- Spaces one row of 18 rollers, 20° apart, in a self-aligning bearing, and holds them when the outer ring is swung away.
- Datum: the bearing's axis and middle plane.
- Rollers: 11 mm in diameter, 8 mm long, barrel radius 40 mm, flat ends. Centres at radius 35.57 mm, 5.47 mm up; axes lean 8.75° toward the shaft at the face end.
- Centred by a guide ring 76.8 mm in diameter, which reaches 1.7 mm up. A second cage sits opposite, below the middle plane.
- Inner ring: 59.3 mm in diameter near the face. Outer ring: sphere of radius 41.5 mm, opening 80.2 mm, which must pass over the cage. Ring faces are 11.5 mm up.
- Two opposite places, marked on the face, take their rollers last, from outside. The rest are filled first.
- Only spacing forces act. Greased.
- 200,000 a year; the press places only round punches off its main axes.

At 200,000 a year a drawn cup of 1 mm DC01 is the cheap answer. It is pierced, broached and tumbled before any roller goes in.

Rollers leave only 1.35 mm between them at the pitch circle. The wall is therefore a 17° cone outside it, where the bars are about 2 mm wide. Ordinary windows are 10.8 mm wide and slightly barrel-shaped: rollers enter from inside and cannot fall outwards. Window ends are cut square to the rollers, with 0.1 mm of play. Lands at 15° on the bars meet the rollers; this press cannot coin them, so tumbling eases those edges.

Two opposite windows are straight and 10.9 mm wide, so the last rollers snap in from outside. They lie on the press's main axis and are punched whole. A notch 1 mm deep marks each.

The mouth is a collar of 77 mm bore, with 0.2 mm of play on the guide ring. At 79 mm outside, it passes the 80.2 mm opening. The flange lies 0.6 mm below the ring faces.

The part in CadQuery (millimetres):

```python
"""Cage."""

from math import radians, sqrt, tan
import cadquery as cq

WIDTH = 23
HALF = WIDTH / 2
RACE_R = 41.5  # the sphere, and the curve of the inner raceways
CLEARANCE = 0.044  # radial, normal class, shared by four contacts and set by sorting the rollers
ROLLERS = 18  # in each row
SPACING = 360 / ROLLERS
ROLLER_D = 11
ROLLER_L = 8
BARREL_R = 40
CONTACT = 8.75  # degrees that each row leans
ROW = RACE_R - CLEARANCE / 4 - ROLLER_D / 2  # from the bearing's centre to a roller's
GUIDE_D = 76.8  # carries both cages
SHEET = 1
CAGE_FACE = HALF - 0.6  # stays inside the rings' faces with all end play taken up
CAGE_BORE = 60.2
CAGE_D = 73.6  # where the cone would meet the face
CAGE_CONE = 17  # keeps the bars outside the pitch circle
CAGE_BEND = 0.5  # inside, at the face
COLLAR_BORE = GUIDE_D + 0.2  # the cup's straight mouth, which runs on the guide ring
COLLAR_BEND = 2  # inside
CAGE_GAP = 0.3  # between the two collars
POCKET_PLAY = 0.1  # from a roller to the eased edges of its bars and to its window's ends
WINDOW_L = ROLLER_L + 2 * POCKET_PLAY
WINDOW_W = ROLLER_D - 0.2  # narrower than a roller, which stays in when it is swung out
WINDOW_BELLY = 1.3  # a window is widest so far above its middle, where the bars lie closer to the roller's axis
WINDOW_CORNER = 0.4
LAND_SLOPE = 15  # of the lands drawn on the bars
THROAT = ROLLER_D - 0.1  # of the two straight-sided loading windows at the notches, where the last rollers snap in
NOTCH_D = 4
NOTCH_DEPTH = 1
NOTCH_AT = CAGE_BORE / 2 + NOTCH_DEPTH - NOTCH_D / 2
POCKETS = [
    cq.Location((0, 0, 0), (0, 0, 1), k * SPACING)
    * cq.Location((0, 0, 0), (0, 1, 0), -CONTACT)
    * cq.Location((ROW, 0, 0))
    for k in range(ROLLERS)
]
LOADING = POCKETS[::ROLLERS // 2]


def cup(depth):
    """The drawn cup as a solid plug, so deep under its outside."""
    top, collar, mouth = CAGE_FACE - depth, COLLAR_BORE / 2 + SHEET - depth, CAGE_GAP / 2
    neck = CAGE_D / 2 - depth * tan(radians(45 - CAGE_CONE / 2))
    foot = top - (collar - neck) / tan(radians(CAGE_CONE))
    return (
        cq.Workplane("XZ")
        .polyline([(0, mouth), (0, top), (neck, top), (collar, foot), (collar, mouth)])
        .close()
        .revolve(360, (0, 0, 0), (0, 1, 0))
        .edges("%CIRCLE").edges(">>Z[1]").fillet(COLLAR_BEND + SHEET - depth)
        .edges("%CIRCLE").edges(">Z").fillet(CAGE_BEND + SHEET - depth)
    )


def barrel(half, y):
    """Half the width of a barrel shape, at y from its belly, where it is half."""
    return half - BARREL_R + sqrt(BARREL_R**2 - y**2)


def window(loading):
    """A window's cutter, with z along its roller: barrel-shaped, or straight for loading."""
    outline = cq.Workplane("YZ")
    if loading:
        outline = outline.rect(THROAT, WINDOW_L)
    else:
        end = WINDOW_L / 2
        low = barrel(WINDOW_W / 2, -end - WINDOW_BELLY)
        high = barrel(WINDOW_W / 2, end - WINDOW_BELLY)
        outline = (
            outline.moveTo(-low, -end)
            .lineTo(low, -end)
            .threePointArc((WINDOW_W / 2, WINDOW_BELLY), (high, end))
            .lineTo(-high, end)
            .threePointArc((-WINDOW_W / 2, WINDOW_BELLY), (-low, -end))
            .close()
        )
    return outline.extrude(ROLLER_D / 2).edges("|X").fillet(WINDOW_CORNER)


def coining():
    """What tumbling eases off the inner edges of a window's two bars, drawn as flat lands that meet the roller."""
    reach, end = ROLLER_D / 2 + POCKET_PLAY, ROLLER_L / 2
    return (
        cq.Workplane("YZ")
        .workplane(offset=-SHEET)
        .moveTo(0, -end)
        .lineTo(barrel(reach, end), -end)
        .threePointArc((reach, 0), (barrel(reach, end), end))
        .lineTo(0, end)
        .close()
        .extrude(2 * SHEET)
        .rotate((0, 0, 0), (0, 0, 1), -LAND_SLOPE)
        .mirror("XZ", union=True)
    )


lands = coining()
cage = cup(0).cut(cup(SHEET)).faces(">Z").workplane(origin=(0, 0, CAGE_FACE)).hole(CAGE_BORE)
# Windows, cut square to the rollers so that their ends are flat pads
for seat in POCKETS:
    cage = cage.cut(window(seat in LOADING).val().moved(seat))
for seat in POCKETS:
    if seat not in LOADING:
        cage = cage.cut(lands.val().moved(seat))
cage = (
    cage.faces(">Z")
    .workplane(origin=(0, 0, CAGE_FACE))
    .polarArray(NOTCH_AT, 0, 360, len(LOADING))
    .hole(NOTCH_D, SHEET)
)

result = cage
```
